To set a haptic device's zero, the user lowers its moving platform until this part, hanging under it, drops into a hole in the foot. The platform offers a 5 mm bore, 5.2 mm deep, opening downward, with an M2.5 thread entering from one side 2.2 mm up. The shoulder that rests on the foot must stand 27 mm below that bore's mouth. The foot's hole is 3.1 mm, with a magnet 4.3 mm below the surface to keep the part seated. A microswitch, 6.5 x 9.5 x 3 mm with two M1.6 holes 4 mm apart and a 1 mm plunger, must ride on it and feel the foot. Two 2.4 mm leads also need a firm anchor on it. Zero may vary by 0.25 mm; side load is 12 N at the tip. 150 a year.

The magnet rules out ordinary stainless. 420 is magnetic, and as bright 7 mm bar it needs turning only at its ends.

The tip is 2.95 mm across and 4 mm long. It has 0.15 mm of play in the foot's hole, within the 0.25 allowed, and stops 0.3 mm above the magnet. The side load bends the peg most at its spigot, 31 mm above the tip's end: 12 x 31 / 12 = 31 MPa.

A flat along the body, 2.7 mm from the axis, seats the microswitch on two M1.6 threads. The switch's lower edge sits 0.3 mm above the shoulder, so its plunger is pressed in by 0.7 mm when the peg is home. The same flat gives two leads, side by side, a bed to be tied to.

The 4.97 mm spigot has a flat-bottomed notch, 3 mm wide, for the set screw. The screw both holds the peg and sets which way the switch faces.

CAD program (FreeCAD, mm):

```python
"""Peg. The calibration peg. Its flat, toward +y, takes the microswitch and the two tied leads; a set screw in the spigot's notch holds and clocks it."""

import FreeCAD as App
import Part
from FreeCAD import Vector

PEG_SEAT = 27
PEG_D = 7
PEG_DROP = 54
PEG_TIP = (3, 4)
PEG_SPIGOT, PEG_PLAY, PEG_NOTCH, PEG_FLAT = (5, 4.4), 0.03, (2, 2.2, 3), 2.7  # the notch: off the axis, up the spigot, wide
MICROSWITCH_SCREWS = (3, 7)
SWITCH_LIFT = 0.3

r, tip, spigot, drop = PEG_D / 2, (PEG_TIP[0] - 0.05) / 2, (PEG_SPIGOT[0] - PEG_PLAY) / 2, PEG_SEAT - PEG_DROP
off, up, wide = PEG_NOTCH

peg = Part.makeCylinder(r, -drop - 0.3, Vector(0, 0, drop + 0.3))
peg = peg.multiFuse([
    Part.makeCone(tip - 0.4, tip, 0.4, Vector(0, 0, drop - PEG_TIP[1])),
    Part.makeCylinder(tip, PEG_TIP[1] - 0.4, Vector(0, 0, drop - PEG_TIP[1] + 0.4)),
    Part.makeCone(r - 0.3, r, 0.3, Vector(0, 0, drop)),
    Part.makeCylinder(spigot, PEG_SPIGOT[1] - 0.3),
    Part.makeCone(spigot, spigot - 0.3, 0.3, Vector(0, 0, PEG_SPIGOT[1] - 0.3)),
]).removeSplitter()

peg = peg.cut(Part.makeBox(PEG_D, PEG_D, -drop, Vector(-PEG_D / 2, PEG_FLAT, drop)))
peg = peg.cut(Part.makeBox(PEG_D, PEG_D, wide, Vector(-PEG_D / 2, off, up - wide / 2)))
for z in MICROSWITCH_SCREWS:
    peg = peg.cut(Part.makeCylinder(1.6 / 2, 3.8, Vector(0, PEG_FLAT, drop + SWITCH_LIFT + z), Vector(0, -1, 0)))

result = peg.removeSplitter()
Part.show(result)
```
